The rear frame closes the tail end of a crop-spraying drone's body. Sizes in mm from mid-width at the beams' mid-height, midway between the front and rear side hinges, y to the nose. Two beams, 30 x 50 at x ±111, slide in from the front to y -170; M4 screws for beams and leg feet pass at x ±103 and ±119, y -120 and -160. Three hinge plugs, 42 square and 50 long, enter from outside at (±152, -218, 26) and (0, -285, 12), held by M3 screws above and below. A side rotor loads its plug with 42 N m. The battery, 182 x 88 x 104, drops in at y -150 onto a tray that is screwed between the beams and reaches up to z 9; the socket board, 150 x 29, lies at y -216.5, z 20. The rear shell, a cover with six M3 screws, stands on posts at z 57.3, over a 2 mm sponge seal on the rim at z 56. A fence before the battery is held by 2.9 mm tapping screws in the front face, y -102, at x ±111, z 32. An arm clip with a 36 x 24 base sits on each beam's outer side at y -121, and power leads enter each beam from above through an 18 mm hole at y -140. The tail arm, a 41 mm sleeve hanging at y -307, needs a stop for a 4 mm rubber channel. Spray and wash water. 3,000 a year.

Three hinge seats, two beam seats and a battery bay in one piece call for a moulding, and 3,000 a year pays for the slides. I take PA6-GF30 for stiffness, with walls of about 3 mm and thinner ribs.

Each hinge plug gets a closed square seat. A side seat's slanted mouth leaves about 41 mm of the plug's length in its grip, over which 42 N m becomes a couple of roughly 1.55 kN, so the side lugs are 60 mm high, with ribs above and below the seat. The parting runs through these lugs at z 26.

The beam seats need draft, which would let the beams rock. Level strips inside carry each beam from below, and thin crush ribs above take up the play.

The bay is open at the bottom. Tapered ribs lead the battery in and leave it 0.4 mm a side. A fin under the tail seat carries the rubber channel. Eight drains, 3.4 mm at their narrowest, let water out of the tub's forward cells and out of the grooves at x ±39, beside the raised middle floor. Behind the cross rib at y -233.5 the floor is level and the ribs stand 13 mm above it, so a cell without an outlet would hold water up to 13 mm deep. One of these ten cells drains through the cable slot; each of the other nine has a 4 mm drain.

CAD program (CadQuery, mm):

```python
"""Rear frame."""

import math
import cadquery as cq

X, Y, Z = cq.Vector(1, 0, 0), cq.Vector(0, 1, 0), cq.Vector(0, 0, 1)
SIDES = (1, -1)
WALL = 3
RIB = 1.6
DRAFT, RIB_DRAFT = 1, 0.6
PLAY = 0.1
M3_CLEAR = 3.4
M4_CLEAR = 4.5
INSERT_D = 4
PILOT_29 = 2.3
BOSS_D = 8.5
BEAM_X = 111
BEAM_W = 30
BEAM_H = 50
BEAM_REAR = -170
BEAM_IN, BEAM_OUT, BEAM_TOP = BEAM_X - BEAM_W / 2, BEAM_X + BEAM_W / 2, BEAM_H / 2
BELLY, ROOF = -BEAM_TOP - WALL, BEAM_TOP + WALL + 1
BEAM_PLAY = 0.6  # in width and in height, for the scatter of extrusion and moulding
REAR_FACE = -102
REAR_PLAN = [(129.5, -98), (129.5, -228), (66, -264), (59, -289), (0, -297)]
REAR_RIM, REAR_RIB_TOP = 56, 14
REAR_BELLY = [(-90, BELLY), (-173, BELLY), (-232, -2), (-310, -2)]  # y, z
REAR_CHIN = [(0, -297, 48), (0, -262, -20), (59, -289, 48)]
KEEL_W, KEEL_Z = 76, -20
BAY_X, BAY_REAR = 93, -197
DRAIN_D = 4
REAR_DRAINS = [(111, -179), (56, -205), (82, -205), (39.3, -203)]  # the last is for the groove beside the middle floor
CELL_DRAINS = [(29, -245), (52, -244.5), (82, -240), (29, -259.5), (47, -260)]  # behind the cross rib; on the left the second falls in the cable slot
FEED_HOLE = 18
SEAL_GAP = 1.3
SPRUE_D, REAR_SPRUE = 4.5, (0, -239, REAR_RIM + SEAL_GAP)  # the rear frame is filled through this post
REAR_SHELL_SCREWS = [(s * x, y, REAR_RIM) for x, y in ((BEAM_X, -108), (70, -246), (138, -203)) for s in SIDES]
ARM_OFF = 22
HINGE_X, HINGE_Y, HINGE_Z = 161, 200, 26
END_HINGE_Y, END_HINGE_Z = 285, -10
PLUG = 42
PLUG_L = 50
PLUG_R = 3
LUG_HALF, HOUSE = 30, PLUG / 2 + WALL
REAR_LUG = [(-17, 25), (-53, 25), (-53, -25), (-24, -25), (-24, -62), (-19, -62), (1.5, -35)]
LUG_CELLS, LUG_RIBS = [(-19, 22), (-50.5, 22), (-50.5, -22), (-5, -22)], (-30, -40)
REAR_GUSSET = [(-4.5, -24), (-22.6, -24), (-22.6, -60), (-19.8, -60), (-0.8, -34.5)]
SIDE_SCREW_X, END_SCREW_X, KNUCKLE_SCREW_OFF = -22, -38, 11
LOCK_D = 41
LOCK_FROM = 14
FIN_HEEL = 277
FIN_Z = END_HINGE_Z - 39
BUMPER_T = 4
FIN_TIP = END_HINGE_Y + ARM_OFF - LOCK_D / 2 - BUMPER_T
CLIP_REAR = -121
CLIP_BASE = (36, 24)
LEG_YS = (120, -140)
FOOT_SCREWS = (16, 40)
TRAY_TOP = 9
FENCE_SCREW_Z = 32
BATTERY = (182, 88, 104)  # low enough to stay behind the rear shell
BATTERY_Y = -150
BATTERY_PLAY = 0.4
BAY_RIBS_X = (28, 76)
BAY_RIB_FOOT = TRAY_TOP + 4
REAR_BOARD_AT = (0, -216.5, 20)
REAR_BOARD_SCREWS = [(s * x, y) for s in SIDES for x, y in ((27, -9), (70, 9))]
LOOP_HOLES = [(-52, -244.5), (0, -216)]
LOOP_SLOT = (12, 18, 3)


def peg(d, start, way, length, draft=0):
    """A round from start along way; with draft it narrows as it goes."""
    start = cq.Vector(start)
    if draft:
        return cq.Solid.makeCone(d / 2, d / 2 - length * math.tan(math.radians(draft)), length, start, way)
    return cq.Solid.makeCylinder(d / 2, length, start, way)


def whole(half):
    """A symmetric outline from its right half."""
    return half + [(-x, y) for x, y in reversed(half) if x]


def outline(points, inset=0):
    """The corners of a closed outline, anticlockwise and set in."""
    turn = sum(a[0] * b[1] - b[0] * a[1] for a, b in zip(points, points[1:] + points[:1]))
    points = points if turn > 0 else points[::-1]
    corners = []
    for a, b, c in zip(points[-1:] + points[:-1], points, points[1:] + points[:1]):
        before, after = math.dist(a, b), math.dist(b, c)
        ux, uy = (b[0] - a[0]) / before, (b[1] - a[1]) / before
        vx, vy = (c[0] - b[0]) / after, (c[1] - b[1]) / after
        k = inset / (1 + ux * vx + uy * vy)
        corners.append((b[0] - k * (uy + vy), b[1] + k * (ux + vx)))
    return corners


def prism(points, start, end, draft=0, plane="XY"):
    """An outline extruded from one height over the plane to another; with draft it narrows as it goes."""
    frame = cq.Plane.named(plane)
    foot = outline(points)
    head = outline(foot, abs(end - start) * math.tan(math.radians(draft)))
    low = [frame.toWorldCoords((x, y, start)) for x, y in foot]
    high = [frame.toWorldCoords((x, y, end)) for x, y in head]
    rings = [low, high]
    for i in range(len(low)):
        rings.append([low[i - 1], low[i], high[i], high[i - 1]])
    faces = [cq.Face.makeFromWires(cq.Wire.makePolygon(ring, close=True)) for ring in rings]
    return cq.Solid.makeSolid(cq.Shell.makeShell(faces))


def strip(points, axis, low, high):
    """The part of a convex outline between two limits along an axis."""
    for limit, sign in ((low, 1), (high, -1)):
        kept = []
        for a, b in zip(points, points[1:] + points[:1]):
            da, db = sign * (a[axis] - limit), sign * (b[axis] - limit)
            if da > 0:
                kept.append(a)
            if da * db < 0:
                t = da / (da - db)
                kept.append((a[0] + t * (b[0] - a[0]), a[1] + t * (b[1] - a[1])))
        points = kept
    return points


def gaps(ribs):
    """The free stretches between ribs."""
    limits = sorted([-900, *(rib + s * RIB / 2 for rib in ribs for s in SIDES), 900])
    return list(zip(limits[::2], limits[1::2]))


def cells(points, xs, ys, start, end):
    """The drafted pockets that ribs at xs and ys leave inside a convex outline."""
    return [prism(strip(strip(points, 0, *across), 1, *along), start, end, RIB_DRAFT)
            for across in gaps(xs) for along in gaps(ys)]


def beyond(origin, normal):
    """A block that fills the space on the outer side of a plane."""
    return cq.Workplane(cq.Plane(origin, normal=normal)).rect(1800, 1800).extrude(900).val()


def bores(holes):
    """The rounds that a list of (mouth, way, diameter, depth) takes out."""
    return [peg(d, cq.Vector(at) - way, way, depth + 1) for at, way, d, depth in holes]


def pad(width, length, at=(0, 0)):
    return [(at[0] + i * width / 2, at[1] + j * length / 2) for i, j in ((-1, -1), (1, -1), (1, 1), (-1, 1))]


def raised(seats):
    """Where a shell's screw seats lie once it stands on its seal."""
    return [(x, y, z + SEAL_GAP) for x, y, z in seats]


def pair(shapes):
    """Shapes of the right side together with those of the left."""
    return [*shapes, *(shape.mirror("YZ") for shape in shapes)]


def rounded_core(y, width, height, radius, start, end, draft):
    """A block with rounded corners that narrows along -x."""
    return (
        cq.Workplane(cq.Plane((start, y, 0), (0, 1, 0), (-1, 0, 0)))
        .sketch()
        .rect(width, height)
        .vertices()
        .fillet(radius)
        .finalize()
        .extrude(start - end, taper=draft)
        .val()
    )


def plug_taper(play, reach):
    """A knuckle's plug, or with play its seat, drawn on by reach."""
    size = PLUG + 2 * (play + reach * math.tan(math.radians(RIB_DRAFT)))
    return rounded_core(0, size, size, PLUG_R + (size - PLUG) / 2, reach, -PLUG_L, RIB_DRAFT)


def cable_window(y, width, height):
    return rounded_core(y, width, height, 4, -PLUG_L + 1, -PLUG_L - 6, 3)


def beam_socket(face, end, clip_y):
    """The seat of the right beam, with the notch where the arm clip bears on it."""
    way = math.copysign(1, end - face)
    grown = 2 * (abs(end - face) + 1) * math.tan(math.radians(RIB_DRAFT))
    seat = pad(BEAM_W + BEAM_PLAY + grown, BEAM_H + BEAM_PLAY + grown, (BEAM_X, BEAM_PLAY / 2))
    notch = pad(8, CLIP_BASE[1] + 2, (BEAM_OUT + 3, 0))
    return [prism(seat, way - face, -end, RIB_DRAFT, "XZ"),
            prism(notch, way - face, -clip_y - way * (CLIP_BASE[0] / 2 + 0.5), RIB_DRAFT, "XZ")]


def foot_screws(y):
    return [(BEAM_X + i * FOOT_SCREWS[0] / 2, y + j * FOOT_SCREWS[1] / 2) for i in SIDES for j in SIDES]


def beam_lands(face, end):
    """Level strips along the screws in the drafted seat. The beam lies on the lower ones and shaves a thin crush rib on each upper one; ramps lead it in."""
    ramp = lambda z: [(face, BEAM_TOP + 1.4), (face + math.copysign(6, end - face), z), (end, z), (end, BEAM_TOP + 2), (face, BEAM_TOP + 2)]
    return [prism([(y, k * z) for y, z in ramp(BEAM_TOP + gap)], x - half, x + half, plane="YZ")
            for x in (BEAM_X - FOOT_SCREWS[0] / 2, BEAM_X + FOOT_SCREWS[0] / 2) for k, half, gap in ((-1, 3, 0), (1, 3.5, BEAM_PLAY / 2), (1, 0.5, 0))]


def drains(spots, top, foot=BELLY):
    return pair([peg(DRAIN_D, (x, y, foot), Z, top - foot, DRAFT) for x, y in spots])


def arm_stop(end, bottom):
    """The fin under an end socket, which carries the rubber stop of the hanging arm"""
    shape = [(234, -11), (274, -11), (275, -19), (FIN_TIP, END_HINGE_Z - LOCK_FROM), (FIN_TIP, FIN_Z), (FIN_HEEL, FIN_Z), (242, bottom), (234, bottom)]
    fin = prism([(end * y, z) for y, z in shape], -WALL, WALL, plane="YZ")
    return fin.intersect(prism(whole([(2.55, end * 230), (2, end * 290)]), 0, FIN_Z, RIB_DRAFT))


def battery_bay(grown, start, end, draft):
    return prism(whole([(BAY_X + grown, -60), (BAY_X + grown, BAY_REAR - grown)]), start, end, draft)


def bay_ribs():
    """Tapered ribs that lead the pack into its place: behind it, beside it and at its front corners"""
    side, rear, front = BATTERY[0] / 2 + BATTERY_PLAY, *(BATTERY_Y - k * (BATTERY[1] / 2 + BATTERY_PLAY) for k in SIDES)
    ribs = [*((pad(3.6, 4, (x, rear - 2)), BELLY, cq.Vector(x, rear, 0), Y) for x in BAY_RIBS_X),
            *((pad(3, 3, (side + 1.5, y)), BAY_RIB_FOOT, cq.Vector(side, y, 0), -X) for y in (BATTERY_Y - 14, front - 14)),
            (pad(14, 3.2, (BAY_X - 5.5, front + 1.6)), BAY_RIB_FOOT, cq.Vector(side, front, 0), -Y)]
    return pair([prism(plan, foot, REAR_RIM - 1, RIB_DRAFT).cut(beyond(at + Z * (REAR_RIM - 12), way + Z * 0.15))
                 for plan, foot, at, way in ribs])


tail_z, hood_y, seats = END_HINGE_Z + ARM_OFF, -END_HINGE_Y + PLUG_L + WALL, raised(REAR_SHELL_SCREWS)
# a plug runs along its -x, square to the body
lug = cq.Location((9 - HINGE_X, -HINGE_Y - 18, HINGE_Z), (0, 0, 1), 180)
tail_frame = cq.Location(cq.Plane((0, -END_HINGE_Y, tail_z), (0, -1, 0), (-1, 0, 0)))


def rear_cores():
    """What the slides of the rear frame form: left hinge, tail hinge, right beam with the notch for the tray."""
    notch = pad(10, TRAY_TOP - BELLY + 8, (BEAM_IN - 4.2, (TRAY_TOP + BELLY) / 2 - 2))
    return ([s.moved(lug) for s in (plug_taper(PLAY, 40), cable_window(4, 18, 24))],
            [s.moved(tail_frame) for s in (plug_taper(PLAY, 30), cable_window(-2, 16, 24))],
            [*beam_socket(REAR_FACE, BEAM_REAR, CLIP_REAR), prism(notch, -1 - REAR_FACE, -BEAM_REAR, RIB_DRAFT, "XZ")])


chin_at, chin_low, chin_side = (cq.Vector(p) for p in REAR_CHIN)
chin = (chin_low - chin_at).cross(chin_side - chin_at).normalized()
chins = [chin, cq.Vector(-chin.x, chin.y, chin.z)]
below = prism([*REAR_BELLY, (REAR_BELLY[-1][0], -60), (REAR_BELLY[0][0], -60)], -200, 200, plane="YZ")

upper, lower = (prism(whole(REAR_PLAN), HINGE_Z, end, RIB_DRAFT) for end in (REAR_RIM, BELLY))
hull = upper.fuse(lower).cut(below)
hull = hull.fuse(prism(whole([(KEEL_W / 2, -190), (KEEL_W / 2, -285)]), 0, KEEL_Z, 3)).clean()
for normal in chins:
    hull = hull.cut(beyond(chin_at, normal))
hull = hull.cut(beyond(cq.Vector(0, REAR_FACE, 0), Y)).clean()

room = prism(outline(whole([(129.5, REAR_FACE), *REAR_PLAN[1:]]), inset=WALL - 0.3), REAR_RIM, BELLY, RIB_DRAFT)
room = room.cut(below.translate(cq.Vector(0, 0, WALL)))
for normal in chins:
    room = room.cut(beyond(chin_at - normal * WALL, normal))
room = room.clean()

frame = hull.cut(room).clean()

# wall of the battery bay, beam housings, hinge housings, hood over the tail hinge, ribs, bosses
board = [cq.Vector(REAR_BOARD_AT) + cq.Vector(x, y, 0) for x, y in REAR_BOARD_SCREWS]
frame = frame.fuse(battery_bay(WALL + 0.5, BELLY, REAR_RIM, RIB_DRAFT)).clean()
frame = frame.fuse(*pair([prism([(BAY_X, -98), (135, -98), (135, BEAM_REAR - WALL), (BAY_X, BEAM_REAR - WALL)], BELLY, ROOF, RIB_DRAFT)])).clean()
frame = frame.fuse(*pair([prism(outline(LUG_CELLS, inset=-3.4), BELLY - HINGE_Z, LUG_HALF, RIB_DRAFT).moved(lug)])).clean()
frame = frame.fuse(prism(whole([(HOUSE + 1, hood_y + 0.3), (HOUSE + 1, -300)]), KEEL_Z, tail_z + HOUSE, RIB_DRAFT)).clean()
frame = frame.fuse(prism(whole([(KEEL_W / 2 - 0.8, BAY_REAR - 1), (KEEL_W / 2 - 0.8, hood_y - 1)]), BELLY, 1.2, RIB_DRAFT)).clean()
frame = frame.fuse(*pair([prism(pad(2.4, 100, (x, -248)), BELLY, REAR_RIB_TOP, RIB_DRAFT) for x in (42.5, 70)]
                         + [prism(pad(77, 2.4, (61.5, y)), BELLY, REAR_RIB_TOP, RIB_DRAFT) for y in (-233.5, -256)])).clean()
frame = frame.fuse(*(peg(BOSS_D - 1.5, at, -Z, at.z - BELLY, -RIB_DRAFT) for at in board)).clean()
frame = frame.fuse(*(peg(BOSS_D, at, -Z, REAR_RIM - BELLY, -RIB_DRAFT) for at in REAR_SHELL_SCREWS[:4])).clean()
frame = frame.intersect(hull).clean()
frame = frame.cut(battery_bay(0, REAR_RIM, BELLY, RIB_DRAFT)).clean()

# corner lugs, ribbed on both sides, and the ribbed keel
frame = frame.fuse(*pair([prism(REAR_LUG, 0, k * LUG_HALF, RIB_DRAFT).moved(lug) for k in SIDES])).clean()
lug_cells = (cells(LUG_CELLS, LUG_RIBS, (0,), LUG_HALF, HOUSE) + cells(LUG_CELLS, LUG_RIBS, (0,), BELLY - HINGE_Z, -HOUSE)
             + [c for k in SIDES for c in cells(REAR_GUSSET, (), (-38,), k * LUG_HALF, k * WALL / 2 - 9)])
frame = frame.cut(*pair([c.moved(lug) for c in lug_cells])).clean()
frame = frame.cut(*cells(whole([(34, -200.5), (34, hood_y)]), (-22, -9, 9, 22), (), KEEL_Z, -2)).clean()
frame = frame.cut(*pair(cells([(HOUSE, hood_y - WALL), (34, hood_y - WALL), (34, -262), (HOUSE, -262)], (), (), KEEL_Z, -2))).clean()
frame = frame.cut(*cells(whole([(HOUSE - 2, hood_y - WALL), (HOUSE - 2, -270)]), (0,), (-240, -254), KEEL_Z, tail_z - HOUSE)).clean()
loops = [cq.Workplane(origin=(x, y, -2.5)).box(LOOP_SLOT[0], LOOP_SLOT[1], 4.5, centered=(True, True, False)).edges("|Z").fillet(LOOP_SLOT[2]).val()
         for x, y in LOOP_HOLES]
frame = frame.cut(*loops).clean()
hinge, tail, beam = rear_cores()
frame = frame.cut(*pair(hinge), *tail, *pair(beam), *drains(REAR_DRAINS, 0), *drains(CELL_DRAINS, 1.5, -2.5)).clean()
frame = frame.fuse(*pair(beam_lands(REAR_FACE, BEAM_REAR)), arm_stop(-1, KEEL_Z), *bay_ribs(),
                   *(peg(BOSS_D - 0.5, at, -Z, 8, -RIB_DRAFT) for at in seats)).clean()
frame = frame.fuse(peg(SPRUE_D, REAR_SPRUE, -Z, REAR_SPRUE[2] - tail_z - HOUSE + 0.5, -DRAFT)).clean()
frame = frame.cut(*(peg(INSERT_D - PLAY, at, -Z, depth, RIB_DRAFT) for at, depth in zip(REAR_SHELL_SCREWS, (20, 20, 24, 24))),
                  *(peg(5.5, (x, y, -3), Z, 32, RIB_DRAFT) for x, y, _ in REAR_SHELL_SCREWS[2:4])).clean()
frame = frame.cut(*bores([*((at, -Z, INSERT_D, 6.5) for at in seats), *((at, -Z, PILOT_29, 18) for at in board),
                          *(((at.x, at.y, -14), Z, 4, 13.5) for at in board[1::2]),
                          *(((s * BEAM_X, REAR_FACE, FENCE_SCREW_Z), -Y, PILOT_29, 9) for s in SIDES)])).clean()
frame = frame.cut(*pair([*(peg(M4_CLEAR, (x, y, BELLY), Z, ROOF - BELLY) for x, y in foot_screws(LEG_YS[1])),
                         peg(FEED_HOLE, (BEAM_X, LEG_YS[1], 0), Z, ROOF),
                         *(peg(M3_CLEAR, (SIDE_SCREW_X, k * KNUCKLE_SCREW_OFF, -HOUSE), Z, 2 * HOUSE).moved(lug) for k in SIDES),
                         peg(M3_CLEAR, (KNUCKLE_SCREW_OFF, -END_HINGE_Y - END_SCREW_X, tail_z - HOUSE), Z, 2 * HOUSE)])).clean()

result = cq.Workplane(obj=frame)
```
